Each of the drone's four lift motors has a speed controller in a plastic housing beside it. The controller passes 18 A in the hover and 33 A for seconds, and needs to lose its heat to the propeller's downwash. Design what closes the housing over it; 400 a year.

The housing has a flat top with an opening 24.6 mm wide and 68 mm long. Its middle is the datum. The controller's own top, 24 × 44 mm, lies centred in the opening and level with the flat. Pilot holes for 2.2 mm thread-forming screws are 15 mm to each side of the middle. The motor's spinning rim passes 40.5 mm from the middle, along the opening's length, and the propeller blades sweep about 12 mm above the flat. Rain and dust come with the job, and the part must come off for soldering.

The cover can do the cooling itself: it covers the controller's whole top face, with thermal paste between them, and has the downwash on its other side. The paste must not be left out: the lid rests on the plastic flat, and the controller may well sit 0.2 mm lower. That much air over 24 × 44 mm costs 0.0002 / (0.026 × 0.024 × 0.044) = 7 °C for each watt; paste of 1 W/(m K) makes it 0.2 °C. Renew it whenever the lid has been off. That calls for aluminium and no insulating plastic. A 1 mm sheet of 5052 spreads the heat beyond the controller's 44 mm length to the full 74 mm of the lid, and resists weather. Anodising adds to that and radiates better than bare metal.

At 36 × 74 mm it overlaps the opening by 5.7 mm at the sides and 3 mm at the ends. The end nearest the motor stays 3.5 mm clear of the spinning rim. Corners have a 3 mm radius so they do not catch fingers.

Two 2.6 mm holes, 15 mm either side of the middle, clear the screws and pull the lid down right over the controller, where contact matters. A flat part needs only laser cutting. It is symmetrical, so it cannot be fitted the wrong way round.

CAD program (FreeCAD, mm):

```python
"""Controller lid. The controller's heat spreader."""

import FreeCAD as App
import Part
from FreeCAD import Vector

SIDES = (1, -1)
CLEAR = {2: 2.4, 2.2: 2.6, 2.5: 2.9, 2.9: 3.3, 3: 3.4, 4: 4.5, 5: 5.5, 6: 6.6}  # clearance holes, ISO 273 medium
ESC_Y = 84
LID = (36, 74, 1)
LID_SCREW = 15

LID_SCREWS = [(side * LID_SCREW, ESC_Y) for side in SIDES]

lid = Part.makeBox(*LID, Vector(-LID[0] / 2, -LID[1] / 2, 0))
corners = [e for e in lid.Edges if abs(e.CenterOfMass.z - LID[2] / 2) < 1e-6]
lid = lid.makeFillet(3, corners)
for x, y in LID_SCREWS:
    lid = lid.cut(Part.makeCylinder(CLEAR[2.2] / 2, LID[2] + 2, Vector(x, y - ESC_Y, -1)))

result = lid
Part.show(result)
```
